- A push button that hooks a quadcopter's canopy shut. The canopy must click home by itself and come free at a press.
- Datum: outer face of the side wall, at the button's underside; distances inward and up.
- The wall is 1.8 mm thick. A guide behind it allows 2.2 mm of inward travel and has room up to 23.2 mm inward, except for the post that backs the spring: 6.3 mm wide, in the middle, from 16.5 to 21 mm inward.
- The deck lies from 8.8 to 11.8 mm up, with an opening 7.4 mm wide from 5.8 to 13.8 mm inward.
- The canopy's keeper rests on the deck. It is 2 mm thick, and its edge is 7.8 mm inward; while closing it may arrive up to 2.8 mm too far inward.
- A spring of 4 mm outside diameter pushes the button out with about 3 N. It starts 6 mm inward.
- A sprung pin lifts the shut canopy with about 2 N.
- 800 a year, worked by fingers.

Button, guide and hook are one piece of PA12, sintered from powder, so nothing has to be joined and the undercut hook needs no tool.

The hook is 6 mm wide and 2.8 mm thick. Its barb starts 6.4 mm inward, so it holds the keeper by 1.4 mm, and the 2.2 mm travel frees it with 0.8 mm to spare. The barb sits 0.25 mm above the keeper.

Above it a 22° ramp lets the closing canopy push the catch back. A blunter 40° lead-in continues to 10.7 mm inward. It catches a keeper that arrives up to 2.9 mm out of place and centres it.

A push on that ramp acts well above the button and would cock a short slide. Two runners therefore reach 21 mm inward on either side of the spring. Wings 14.4 mm wide stop against the wall's inside, which leaves the button 1.4 mm proud for the finger. The spring sits in a 4.6 mm bore.

The model, in CadQuery:

```python
"""Catch. A push button with a hook that rises through the deck; its slope lets the canopy click shut."""

import cadquery as cq

PLATE_T = 3
TRUSS_H = 20
Z_BASE = 11.5
Z_FLOOR = Z_BASE + PLATE_T
Z_CEIL = Z_FLOOR + TRUSS_H
Z_DECK = Z_CEIL + PLATE_T
WALL_T = 1.8
CATCH_Z = 11.2
CATCH_W = 11.4
CATCH_H = 8.5
CATCH_PROUD = 1.4
CATCH_BACK = 14
CATCH_PLAY = 0.25
WING_W = 14.4
WING_T = 2.5
RUNNER_W, RUNNER_END = 2.3, 21  # two runners reach past the spring's post, so that a push on the ramp can't cock the catch
HOOK_W, HOOK_FRONT, HOOK_BACK, BARB_TIP, BARB_H = 6, 8.2, 11, 6.4, 5.4  # a ramp of 22 degrees
HOOK_LEAD = (2.3, 2.7)  # depth and height of a lead-in above the ramp, which centres the canopy from the side play of its hinge
KEEPER_H = 2
SPRING_D = 4
SPRING_FROM = 6


def block(width, y_start, y_end):
    """A box as high as the catch, centred across it."""
    return cq.Workplane("XY", origin=(0, y_start, 0)).box(width, y_end - y_start, CATCH_H, centered=(True, False, False))


barb = Z_DECK + KEEPER_H + CATCH_PLAY - Z_FLOOR - CATCH_Z
ramp = (HOOK_FRONT + 0.2, barb + BARB_H)
tip = (ramp[0] + HOOK_LEAD[0], ramp[1] + HOOK_LEAD[1])
hook = [(HOOK_FRONT, CATCH_H), (HOOK_BACK, CATCH_H), (HOOK_BACK, tip[1]), tip, ramp, (BARB_TIP, barb + 0.5), (BARB_TIP, barb), (HOOK_FRONT, barb)]

spring = (
    cq.Workplane("XZ", origin=(0, CATCH_BACK, CATCH_H / 2))
    .circle((SPRING_D + 0.6) / 2)
    .extrude(CATCH_BACK - SPRING_FROM)
)

result = (
    block(CATCH_W, -CATCH_PROUD, RUNNER_END)
    .faces("<Y").edges().chamfer(0.5)
    .cut(block(CATCH_W - 2 * RUNNER_W, CATCH_BACK, RUNNER_END))
    .union(block(WING_W, WALL_T, WALL_T + WING_T))
    .union(cq.Workplane("YZ").polyline(hook).close().extrude(HOOK_W / 2, both=True))
    .cut(spring)
)
```
